Six pivots carry the tilting table of a stone saw and its two lifting cylinders. Each ends in a 50 mm pin with a central M12 thread, 24 mm deep. Something must stop the plate or cylinder eye from walking off the pin.

The pin's end lies flush with the held part or up to 0.5 mm proud of it. The cylinder eyes are 90 mm across, and the bores of the two at the rod ends open to 55 mm at their faces. The joint turns through less than a quarter turn, a few times an hour. A cylinder pushes with 80 kN, and if it sits half a degree out of line, 0.7 kN of that acts along the pin. It has to come off with a hand tool for service, and it gets sprayed with gritty water. 360 a year.

A plain disc on the pin's end does this with one screw. At 66 mm across it overlaps the 50 mm pin by 8 mm all round, and the 55 mm openings of the rod-end eyes by 5.5 mm, which is ample against 0.7 kN and stays inside the 90 mm eye.

I make it from 6.35 mm steel plate. That is stiff enough not to dish under the M12 head, and a 25 mm screw still reaches more than 18 mm into the pin. The hole is 13.5 mm, a clearance fit, because the disc needs no exact centring.

Both faces are flat, so it can't be fitted the wrong way round. Laser cutting gives outline and hole in one step, with nothing to machine. Zinc plating slows rust in the spray, but grit wears it off where the joint rubs, so look at the disc at each service and change it once it rusts there.

CAD program (OpenSCAD, mm):

```openscad
// Pin keeper.

$fn = 96;

PL6 = 6.35;
CLEAR = 13.5;  // M12 clearance hole
PIN_HEAD = 66;
eps = 0.01;

difference() {
    cylinder(d = PIN_HEAD, h = PL6);
    translate([0, 0, -eps])
        cylinder(d = CLEAR, h = PL6 + 2 * eps);
}
```
